A small walking robot bends each leg with pairs of parallel links. This link holds a servo at one end and turns on a bracket at the other. Datum: servo shaft, with x along the link, y toward its partner and z along the shaft.

- Servo case: x −10 to 30, y ±10, z ±20. M2 threads in both z faces at (19, ±7) and (26, 0). Its lead plugs into the end at x 30, at z 14 or −14.
- Horn discs, 20 mm across, begin at z ±22.3.
- Far pivot at (127, −4.5): two 3 x 7 x 3 mm bearings, outer faces 43.6 mm apart. The nuts on their axles reach inward to z ±14.
- A spring pulls 5.4 N on each side at (86, 0).
- At full fold, 8 mm square rubber buffers press 65 N each at (44.6, 18, ±15.9), with faces leaning 25° from y toward +x. Each bearing then carries about 70 N.
- Up to three flat leads, 3.9 x 1.3 mm, run along each side, besides the servo's own; their plugs are 4 x 8 mm.
- Indoor use; 80 a year.

The link has to be a servo housing, a strut and a lead duct at once, so I print it in PETG on its plain outer face.

The servo slides into a 40.4 mm socket between 1.6 mm cheeks, which stay inside the horn discs. Screws enter its case through the cheeks. Printed holes are too rough for bearings, so their seats are reamed to 7.1 mm, 3 mm deep, with room for glue.

An 80 x 20 mm oval window leaves a lane for leads on each side. Two round bars cross each lane, and one of them takes the spring-post insert. Slotted eyes at x = 107 keep the leads between the bearings, and 11 mm wide notches behind the servo pass the plugs.

Two spurs, 6.4 mm wide and 12 mm long at the root, meet the buffers squarely. At 65 N on a 6.3 mm lever to the middle of the root, bending is 410 / 154 = 2.7 MPa, low even across print layers. Gabled bridges carry the spurs over the lanes without supports.

CAD program (CadQuery, mm):

```python
"""Rear leg link."""

import math
import cadquery as cq

M2_CLEAR = 2.2
BOSS_D = 7.0
INSERT_D = 3.5
PLAY, PUSH_PLAY = 0.3, 0.2  # a side, round what is slid or pushed into a print
LEAD_IN = 0.4
WALL = 2.0  # on each side of an eye for the leads
SERVO_W = 20.0
SERVO_H = 40.0
SERVO_TAIL = 30.0
HORN_PCD = 14.0
MOUNT_X = 19.0
PORT_Z = -14.0
HORN_R = HORN_PCD / 2
HORN_CROSS = [(HORN_R, 0), (0, HORN_R), (-HORN_R, 0), (0, -HORN_R)]
HORN_PAIR = HORN_CROSS[1::2]
CASE_TRIO = HORN_PAIR + HORN_CROSS[:1]  # the case's holes that lie clear of the horn
LINK_L, LINK_PITCH, LUG_OFFSET = 127.0, 21.0, 4.5  # pivot to pivot; front to rear servo shaft; lug off the link's middle
PIVOT_U = 19.0
PIVOT_V = LINK_PITCH + LUG_OFFSET
LINK_WALL, LUG_R, LUG_T, LUG_RUN = 1.6, 5.0, 5.0, 8.0
SOCKET_W = SERVO_H + 2 * PUSH_PLAY
LINK_W, LINK_FACE, LINK_BACK = SOCKET_W + 2 * LINK_WALL, 11.3, 10.0
LINK_START, LINK_END, LINK_EDGE, LINK_LIP = 8.0, 126.0, 0.8, 1.0
LINK_FLOOR = LINK_WALL - LINK_FACE
STOP_ANGLE = 62
BUFFER, BUFFER_AT, BUFFER_TILT, BUFFER_Z = (12.0, 8.0, 8.0), (96.0, 6.2), 25, 15.9  # its face stands square to the links' sliding, 31.8 mm a radian
BUFFER_SLOPE = math.tan(math.radians(BUFFER_TILT))
SPUR_W, SPUR_TIP, SPUR_FOOT, SPUR_BRIDGE, SPUR_GABLE = 6.4, 1.5, 12.0, 6.0, 6.0
REAR_BAR = (74.5, 1.0)
GUIDE_X, GUIDE_Z, GUIDE_T, GUIDE_W, GUIDE_SLIT = 107.0, 11.0, 2.0, 5.2, 1.6  # rib with an eye for the leads before the knee
GUIDE_SILL, GUIDE_EAVES, GUIDE_TOP = 1.5, 5.0, 8.0
EXIT_X, EXIT_L, LINK_TIE_X, LINK_TIE_Z = 45.5, 13.0, 35.2, 13.8  # where leads leave the rear link by its back, and are tied
OVAL_X, OVAL_L, OVAL_W = 68.0, 80.0, 20.0
BEARING_W = 3.0
BEARING_OUTER = 5.7
BEARING_SEAT = 7.1  # reamed, with room for the glue
POST_X = 86.0
POST_HOLE_L = 6.0
LEAD_HOLE, PLUG_WAY = 5.0, (6.5, 11.0, 1.5)  # a way for a lead, and one that passes its plug
TIE_LOOP = (10.0, 7.5, 1.5)
TIE_T = 1.0
TIE_W = 2.5


def across(y):
    """The plane of x and z at y; it extrudes toward -y."""
    return cq.Workplane("XZ", origin=(0, y, 0))


def rods(z, points, d, depth):
    """Round holes, or bosses, from a height z."""
    return cq.Workplane("XY", origin=(0, 0, z)).pushPoints(points).circle(d / 2).extrude(depth)


def rounded(at, size, edges, r):
    """A block centred on a point, with round corners."""
    return cq.Workplane("XY", origin=at).box(*size).edges(edges).fillet(r)


def tie_band(at, play=0.0):
    """The band of a cable tie, or with play the tunnel for it."""
    (w, h, r), t = TIE_LOOP, TIE_T + play
    width = TIE_W + 2 * play
    loop = rounded(at, (width, h, w), "|X", r)
    return rounded(at, (width, h + 2 * t, w + 2 * t), "|X", r + t).cut(loop)


def link_channel(bar, wall_end):
    """What front and rear links share: servo shaft along z at the origin, lugs toward +x, plain face at -y as far as wall_end."""
    lug, half = (LINK_L, -LUG_OFFSET), LINK_W / 2
    socket_end, mouth = SERVO_TAIL + PLAY, SOCKET_W / 2 + LEAD_IN
    link = (
        cq.Workplane("XY", origin=(0, 0, -half))
        .polyline([
            (LINK_START, LINK_LIP - LINK_FACE),
            (LINK_START + LINK_LIP, -LINK_FACE),
            (LINK_END, -LINK_FACE),
            (LINK_L + LUG_R * 0.6, -LUG_OFFSET - LUG_R * 0.6),
            (LINK_L + LUG_R * 0.6, -LUG_OFFSET + LUG_R * 0.6),
            (LINK_L - LUG_RUN, LINK_BACK),
            (LINK_START, LINK_BACK),
        ])
        .close()
        .extrude(LINK_W)
        .union(rods(-half, [lug], 2 * LUG_R, LINK_W))
        .faces("<Y").edges("|X").chamfer(LINK_EDGE / 2)
    )

    # the gap between the lugs
    gap = cq.Workplane("XY", origin=(wall_end, 0, 0)).box(
        2 * LUG_RUN, 2 * LINK_W, LINK_W - 2 * LUG_T, centered=(False, True, True))
    link = link.cut(gap)

    # socket for the standard servo case, with a flared mouth
    flank = [(-SERVO_W / 2, SOCKET_W / 2), (LINK_BACK - LEAD_IN, SOCKET_W / 2), (LINK_BACK, mouth)]
    socket = cq.Workplane("YZ").polyline([(y, -z) for y, z in flank] + flank[::-1]).close().extrude(socket_end)
    link = link.cut(socket)

    # hollow on the side that faces the other link: a lane on each side of the oval
    depth = LINK_BACK - LINK_FLOOR
    lane_start, lane_end = socket_end + 2 * LINK_WALL, LINK_L - LUG_RUN
    hollow = (
        across(LINK_BACK)
        .center((lane_start + lane_end) / 2, 0)
        .rect(lane_end - lane_start, SOCKET_W)
        .extrude(depth)
        .union(across(LINK_BACK).center(LINK_L, 0).rect(3 * LUG_RUN, LINK_W - 2 * LUG_T).extrude(depth))
        .cut(across(LINK_BACK).center(OVAL_X, 0).ellipse(OVAL_L / 2 + LINK_WALL, OVAL_W / 2 + LINK_WALL).extrude(depth))
    )
    link = link.cut(hollow)

    for s in (1, -1):  # notches that pass the servo's plug
        notch = cq.Workplane("XY", origin=(socket_end, -PLUG_WAY[0] / 2, s * PORT_Z)).box(
            2 * LEAD_HOLE, LINK_W, PLUG_WAY[1], centered=(True, False, True))
        link = link.cut(notch)

    # bars over the lanes, for the spring posts and the lead
    link = link.union(rods(-SOCKET_W / 2, [(POST_X, 0), bar], BOSS_D, SOCKET_W))
    for s in (1, -1):
        side = s * half
        link = (
            link.cut(rods(side, [(POST_X, 0)], INSERT_D, -s * POST_HOLE_L))
            .cut(rods(side, [lug], BEARING_SEAT, -s * BEARING_W))
            .cut(rods(side, [lug], BEARING_OUTER, -s * LUG_T))
            .cut(rods(side, [(MOUNT_X + u, v) for u, v in CASE_TRIO], M2_CLEAR, -s * LINK_WALL))
        )
    return link


def oval_window():
    """The last cut in a link, through all that crosses its middle."""
    return across(LINK_BACK).center(OVAL_X, 0).ellipse(OVAL_L / 2, OVAL_W / 2).extrude(LINK_W)


def turned(u, v, angle):
    """A vector turned about z by an angle in degrees."""
    a = math.radians(angle)
    return cq.Vector(u * math.cos(a) - v * math.sin(a), u * math.sin(a) + v * math.cos(a), 0)


def on_buffer(along, up):
    """A point of the front link, measured from the middle of a buffer's face."""
    return cq.Vector(*BUFFER_AT, 0) + turned(along, up, -BUFFER_TILT)


def on_stop(point):
    """The point of the rear link that meets this point of the front link when the leg is folded onto its stop."""
    return cq.Vector(LINK_L, -LUG_OFFSET, 0) + turned(-PIVOT_U, PIVOT_V, -STOP_ANGLE) - point


def make_rear_leg_link():
    """Its lugs lie at the knee, where its face stops short of the pivot to leave the leads a way of 9 mm or more."""
    link = link_channel(REAR_BAR, LINK_L - LUG_RUN)
    tip = on_stop(on_buffer(0, -BUFFER[1] / 2))
    root = tip.x - (tip.y - LINK_BACK) * BUFFER_SLOPE
    eye = [
        (GUIDE_SILL, GUIDE_W / 2),
        (GUIDE_EAVES, GUIDE_W / 2),
        (GUIDE_EAVES + (GUIDE_W - GUIDE_SLIT) / 2, GUIDE_SLIT / 2),
        (GUIDE_TOP, GUIDE_SLIT / 2),
    ]

    # a bridge over each lane, gabled to print without supports
    eaves, half = LINK_BACK - SPUR_BRIDGE - SPUR_GABLE, SOCKET_W / 2
    gable = [
        (LINK_BACK, half),
        (eaves, half),
        (eaves + SPUR_GABLE, half - SPUR_GABLE),
        (eaves - WALL, half - 2 * SPUR_GABLE - WALL),
    ]
    bridge = (
        cq.Workplane("YZ", origin=(root, 0, 0))
        .polyline(gable + [(y, -z) for y, z in reversed(gable)])
        .close()
        .extrude(SPUR_FOOT)
    )
    link = link.union(bridge)

    for s in (1, -1):
        # the spur on it, which runs in the front link's lane
        spur = (
            cq.Workplane("XY", origin=(0, 0, s * BUFFER_Z - SPUR_W / 2))
            .polyline([(root, LINK_BACK), (root + SPUR_FOOT, LINK_BACK), (tip.x + SPUR_TIP, tip.y), (tip.x, tip.y)])
            .close()
            .extrude(SPUR_W)
        )

        # the flat leads slip edgewise through a slit into the eye, which leads them between the axle nuts
        rib = cq.Workplane("YZ", origin=(GUIDE_X - GUIDE_T / 2, 0, s * GUIDE_Z))
        opening = rib.polyline([(y, -z) for y, z in eye] + eye[::-1]).close().extrude(GUIDE_T)
        guide = (
            rib.center((GUIDE_TOP + LINK_FLOOR) / 2, 0)
            .rect(GUIDE_TOP - LINK_FLOOR, GUIDE_W + 2 * WALL)
            .extrude(GUIDE_T)
            .cut(opening)
        )

        # its round sill
        sill_y = GUIDE_SILL - BOSS_D / 2
        sill = (
            cq.Workplane("XY", origin=(GUIDE_X, 0, s * GUIDE_Z - GUIDE_W / 2))
            .moveTo(-BOSS_D / 2, LINK_FLOOR)
            .lineTo(BOSS_D / 2, LINK_FLOOR)
            .lineTo(BOSS_D / 2, sill_y)
            .threePointArc((0, GUIDE_SILL), (-BOSS_D / 2, sill_y))
            .close()
            .extrude(GUIDE_W)
        )
        link = link.union(spur).union(guide).union(sill)

        lead_exit = rounded((EXIT_X, LINK_FLOOR - LINK_WALL / 2, s * PORT_Z), (EXIT_L, LINK_WALL, PLUG_WAY[0]), "|Y", PLUG_WAY[2])
        tie = (LINK_TIE_X, LINK_FLOOR - TIE_LOOP[1] / 2, s * LINK_TIE_Z)
        link = link.cut(lead_exit).cut(tie_band(tie, PLAY))
    return link.cut(oval_window())


result = make_rear_leg_link()
```
